The last shaft of a servo gearbox takes 4.3 N·m at stall from a pinion to a horn. We make 5,000 a year. Datum: the inner bearing's upper face, z = 0.

- Bearings: 4 × 12 × 4 from −4 to 0; 6 × 13 × 3.5 from 13.2 to 16.7. End play 0.1 mm; inner rings slip on.
- Pinion: module 0.4, 11 teeth, shift +0.4, 20°, centres 10.6 mm, full teeth from z = 3.3 to 9.65.
- On the pinion's axis, wheels 15.9 mm across (z = 0.3 to 1.3) and 14.1 mm (z = 9.65 to 12.65) pass close by.
- Gear chamber: 17.6 mm wide.
- Horn: standard 25-tooth spline, 5.9 mm outside and 5.4 at the root, from z = 17.8 to 21.5, drawn on by an M3 screw.
- Lower end, at z = −4.3: a magnet holder with a 1.97 mm spigot, 2.4 long, is glued in.

The centres give the gear: 2 × 10.6 / 0.4 − 11 = 42 teeth, with shift −0.4. It measures 17.28 mm over the tips, which just suits the chamber.

A separate gear would need a joint for 4.3 N·m on a thin shaft, so gear and shaft are one piece of 16MnCr5. It is turned, broached at the spline, hobbed and case-hardened below the thread; then the journals are ground.

The gear is 6 mm wide for a tooth force of 4,300 / 8.4 = 512 N. Below it the shaft is 5.0 mm and above it 6.6 mm. Those are nearly the largest sizes that pass the two wheels, with 0.15 and 0.25 mm to spare.

Journals are 3.995 and 5.995 mm, each relieved at its shoulder for the grinding wheel. The broach runs out into a 5.3 mm neck. With the M3 bore inside, that neck sees about 164 MPa of shear at stall. The lower end has a 2 mm hole, 3.2 mm deep.

The model, in CadQuery:

```python
"""Output shaft. Here z = 0 lies 3.7 mm below the inner bearing's upper face, the brief's datum."""

import math
import cadquery as cq

LEAD_IN = 0.3
M3 = 3
CLEARANCE = {M3: 3.2}
SWING_INSIDE = 49
DISC_THICK = 3
HUB_HEIGHT = 1.5
DISC_FACE = SWING_INSIDE / 2
DISC_BACK = DISC_FACE - DISC_THICK
HUB_ROOF = 0.8
RELIEF_WIDTH = 0.5
PRESSURE_ANGLE = 20
# Module, teeth, shift, thinning, topping: thinning gives the backlash; topping keeps a land on the tips
OUTPUT_GEAR = (0.4, 42, -0.4, 0.01, 0)
SPLINE, SPLINE_ROOT, SPLINE_TEETH, SPLINE_LAND = 5.9, 5.4, 25, 0.1  # the standard 25T servo spline with 90 degree vees


def tip_radius(gear):
    module, teeth, shift, _, topping = gear
    return module * (teeth / 2 + shift + 1) - topping


def root_radius(gear):
    module, teeth, shift = gear[:3]
    return module * (teeth / 2 + shift - 1.25)


COVER_BEARING = (6, 13, 3.5)  # open 686 (618/6), narrower than the shielded one: 440 N static, 345 N at stall
DECK_BEARING = (4, 12, 4)
JOURNAL_PLAY = 0.005
COVER_JOURNAL, DECK_JOURNAL = (size[0] - JOURNAL_PLAY for size in (COVER_BEARING, DECK_BEARING))
DECK = 3.7
CEILING = 16.9
BUSH_FLANGE = (5.5, 0.3)
GEAR_GAP = 0.3
END_PLAY = 0.1
OUTPUT_FACE = 6
FIRST_LENGTH = 2.75
FIRST_Z = DECK + BUSH_FLANGE[1]
THIRD_Z = FIRST_Z + FIRST_LENGTH
OUTPUT_GEAR_Z = THIRD_Z + GEAR_GAP
SHAFT_BODY, SHAFT_NECK, SHAFT_FILLET, SHAFT_RELIEF = 6.6, 5, 0.5, 0.3
SPLINE_START, SPLINE_NECK = DISC_BACK, 5.3  # the broach runs out into the neck
WELL_TOP = DECK - DECK_BEARING[2]
SHAFT_START, SHAFT_SHOULDER = WELL_TOP - LEAD_IN, CEILING - END_PLAY
SHAFT_END = DISC_FACE + HUB_HEIGHT - HUB_ROOF
SHAFT_THREAD_DEPTH = 5.5
HOLDER_SPIGOT = 2
HOLDER_HOLE_DEPTH = 3.2


def polar(radius, angle):
    return radius * math.cos(math.radians(angle)), radius * math.sin(math.radians(angle))


def is_rim(edge, z, diameter):
    """Whether the edge is circular, of that diameter and at that height."""
    return edge.geomType() == "CIRCLE" and abs(2 * edge.radius() - diameter) < 1e-4 and abs(edge.Center().z - z) < 1e-4


def flank(gear, inner, outer):
    """Points (radius, degrees from the tooth's middle) on one involute flank, from the radius inner or the base circle outward."""
    module, teeth, shift, thinning = gear[:4]
    alpha, pitch = math.radians(PRESSURE_ANGLE), module * teeth / 2
    base = pitch * math.cos(alpha)
    half = (module * (math.pi / 2 + 2 * shift * math.tan(alpha)) - thinning) / (2 * pitch) + math.tan(alpha) - alpha
    first, last = (math.sqrt(max((r / base) ** 2 - 1, 0)) for r in (inner, outer))
    rolls = [math.sqrt(first**2 + (last**2 - first**2) * k / 4) for k in range(5)]
    return [(base * math.hypot(1, t), math.degrees(half - t + math.atan(t))) for t in rolls]


def toothed_outline(gear):
    """Involute teeth between the root and tip radii; one tooth lies on +x."""
    teeth = gear[1]
    inner, outer, step = root_radius(gear), tip_radius(gear), 360 / teeth
    side = flank(gear, inner, outer)
    start, foot = side[0]
    outline = cq.Workplane("XY").moveTo(*polar(inner, -foot))
    for middle in (k * step for k in range(teeth)):
        rising = [polar(r, middle - a) for r, a in side]
        falling = [polar(r, middle + a) for r, a in reversed(side)]
        if start > inner + 1e-6:
            outline = outline.lineTo(*rising[0])
        outline = (
            outline.spline(rising[1:], includeCurrent=True)
            .threePointArc(polar(outer, middle), falling[0])
            .spline(falling[1:], includeCurrent=True)
        )
        if start > inner + 1e-6:
            outline = outline.lineTo(*polar(inner, middle + foot))
        outline = outline.threePointArc(polar(inner, middle + step / 2), polar(inner, middle + step - foot))
    return outline.close()


def spline_vees():
    """The corners of the spline's vees, which run out past the crests."""
    root = SPLINE_ROOT / 2
    depth = (SPLINE - SPLINE_ROOT) / 2 + SPLINE_LAND / 2
    vee = [(root + depth, -SPLINE_LAND / 2 - depth), (root, -SPLINE_LAND / 2), (root, SPLINE_LAND / 2), (root + depth, SPLINE_LAND / 2 + depth)]
    return [
        polar(math.hypot(x, y), k * 360 / SPLINE_TEETH + math.degrees(math.atan2(y, x)))
        for k in range(SPLINE_TEETH)
        for x, y in vee
    ]


gear_top, neck = OUTPUT_GEAR_Z + OUTPUT_FACE, SPLINE_START - RELIEF_WIDTH
deck_relief, cover_relief = ((journal - SHAFT_RELIEF) / 2 for journal in (DECK_JOURNAL, COVER_JOURNAL))

# The turned shaft, with a relief at each bearing shoulder
shaft = (
    cq.Workplane("XZ")
    .polyline([
        (0, SHAFT_START),
        (DECK_JOURNAL / 2 - LEAD_IN, SHAFT_START),
        (DECK_JOURNAL / 2, SHAFT_START + LEAD_IN),
        (DECK_JOURNAL / 2, DECK - RELIEF_WIDTH),
        (deck_relief, DECK - RELIEF_WIDTH),
        (deck_relief, DECK),
        (SHAFT_NECK / 2, DECK),
        (SHAFT_NECK / 2, gear_top),
        (SHAFT_BODY / 2, gear_top),
        (SHAFT_BODY / 2, SHAFT_SHOULDER),
        (cover_relief, SHAFT_SHOULDER),
        (cover_relief, SHAFT_SHOULDER + RELIEF_WIDTH),
        (COVER_JOURNAL / 2, SHAFT_SHOULDER + RELIEF_WIDTH),
        (COVER_JOURNAL / 2, neck),
        (SPLINE_NECK / 2, neck),
        (SPLINE_NECK / 2, SPLINE_START),
        (0, SPLINE_START),
    ])
    .close()
    .revolve(360, (0, 0, 0), (0, 1, 0))
)

# Gear and spline
gear = toothed_outline(OUTPUT_GEAR).extrude(OUTPUT_FACE).translate((0, 0, OUTPUT_GEAR_Z))
shaft = (
    shaft.union(gear)
    .edges()
    .filter(lambda e: is_rim(e, OUTPUT_GEAR_Z, SHAFT_NECK) or is_rim(e, gear_top, SHAFT_BODY))
    .fillet(SHAFT_FILLET)
)
vees = cq.Workplane("XY", origin=(0, 0, SPLINE_START)).polyline(spline_vees()).close().extrude(SHAFT_END - SPLINE_START)
spline = (
    cq.Workplane("XY", origin=(0, 0, SPLINE_START))
    .circle(SPLINE / 2)
    .extrude(SHAFT_END - SPLINE_START)
    .faces(">Z")
    .chamfer(LEAD_IN)
    .intersect(vees)
)
shaft = shaft.union(spline)

# The centre screw's thread and the magnet holder's seat
shaft = (
    shaft.faces(">Z")
    .workplane(origin=(0, 0, SHAFT_END))
    .cskHole(M3, CLEARANCE[M3], 90, SHAFT_THREAD_DEPTH)
    .faces("<Z")
    .workplane(origin=(0, 0, SHAFT_START))
    .cskHole(HOLDER_SPIGOT, HOLDER_SPIGOT + 2 * LEAD_IN, 90, HOLDER_HOLE_DEPTH)
)

result = shaft
```
